This arm carries the left wheel drive under a serving robot and lets it move on a spring. Positions are from the wheel's axle.

The gear motor (boss 25, four M4 on a 32 circle) bolts on inboard. The bearing housing (spigot 38, four M4 on a 52 circle, flange 64) bolts on outboard, its face 73 mm from the motor's. A coupling between them takes 1 mm of offset. The pivot is 70 ahead at axle height, in two bushes of 12 outside diameter. A spring cup with a 23 mm spigot pushes up at mid-width, 115 ahead. Two rubber stops end 44 above the axle: one over it at mid-width, the other 125 ahead and 20 outboard of mid-width. The arm must meet them after 5 mm.

The wheel pushes up with 250 N, 25 mm outside the housing's face; motor torque peaks at 3.7 N m. The floor is 53 below the axle and gets mopped. We need 120 a year.

Motor and housing need two parallel walls, and spring and stops need a flat back. One sheet bent to an upside-down U gives all three with two bends and no welds. At 120 a year, laser and press brake need no tooling.

The sheet is 4 mm S235, zinc plated against mop water. Strength doesn't set that: 250 N x 70 mm is only 17.5 N m at the pivot, on two walls about 60 mm deep. The wheel's 25 mm overhang also bends the outer wall, by 6.25 N m; on only 54 mm of its width that makes 43 N/mm2, and S235 yields at 235. But 4 mm gives the housing's M4 screws one diameter of thread in the wall itself, so no nuts are needed behind it. The motor's holes are plain, 4.3 mm.

The bores are 25.2 for the motor's boss and 38.3 for the housing; the coupling takes up what the bends add. The back lies 39 above the axle, 5 below the stops. The walls reach 35 below the axle, past the housing's flange and 18 clear of the floor. Toward the spring they taper to 14 deep, as only the spring and one stop press there.

CAD program (CadQuery, mm):

```python
"""Left swing arm, drawn where it stands in the robot: the origin lies on the floor in the robot's middle, x points outboard, y back and z up. The wheel's axle lies at y = 105, z = 53."""

import cadquery as cq

STEEL_T = 4
WHEEL_D = 106
TRACK = 488
AXLE_Y, AXLE_Z = 105, WHEEL_D / 2  # behind the robot's middle, and above the floor
LEVER, SPRING_LEVER = 70, 45  # from the pivot back to the axle, and forward to the spring
PIVOT_Y = AXLE_Y - LEVER
SPRING_Y = PIVOT_Y - SPRING_LEVER
MOTOR_X, SWING_W, SWING_TOP = 146, 73, 92
SWING_X = MOTOR_X + SWING_W / 2
SWING_SIDE = [(SPRING_Y - 21, SWING_TOP), (SPRING_Y - 21, 78), (PIVOT_Y - 16, 34), (AXLE_Y - 26, 18), (AXLE_Y + 27, 18), (AXLE_Y + 27, SWING_TOP)]
BUSH_D = 12
CUP_SPIGOT_D = 23
MOTOR_BOSS = 25
MOTOR_PCD = 32
MOTOR_CLEAR = 4.3
HOUSING_D = 38
FLANGE_PCD = 52


def across(x, y=AXLE_Y, z=AXLE_Z):
    """A workplane on a cross axis, facing outboard."""
    return cq.Workplane("YZ", origin=(x, y, z))


def make_left_swing_arm():
    t, inner, outer = STEEL_T, MOTOR_X, MOTOR_X + SWING_W
    channel = (
        cq.Workplane("XY", origin=(SWING_X, 0, 0))
        .box(SWING_W - 2 * t, TRACK, SWING_TOP - t, centered=(True, True, False))
        .edges(">Z and |Y")
        .fillet(t)
    )
    return (
        cq.Workplane("YZ", origin=(inner, 0, 0))
        .polyline(SWING_SIDE)
        .close()
        .extrude(SWING_W)
        .edges("|X")
        .filter(lambda e: e.Center().z < AXLE_Z)
        .fillet(12)
        .edges(">Z and |Y")
        .fillet(2 * t)
        .cut(channel)
        .copyWorkplane(across(inner))
        .circle(MOTOR_BOSS / 2 + 0.1)
        .cutBlind(t)
        .copyWorkplane(across(inner))
        .polarArray(MOTOR_PCD / 2, 45, 360, 4)
        .circle(MOTOR_CLEAR / 2)
        .cutBlind(t)
        .copyWorkplane(across(outer))
        .circle(HOUSING_D / 2 + 0.15)
        .cutBlind(-t)
        .copyWorkplane(across(outer))
        .polarArray(FLANGE_PCD / 2, 45, 360, 4)
        .circle(4 / 2)
        .cutBlind(-t)
        .copyWorkplane(across(inner, PIVOT_Y))
        .circle(BUSH_D / 2)
        .cutBlind(SWING_W)
        .copyWorkplane(cq.Workplane("XY", origin=(SWING_X, SPRING_Y, SWING_TOP)))
        .circle(CUP_SPIGOT_D / 2 + 0.2)
        .cutBlind(-t)
    )


result = make_left_swing_arm()
```
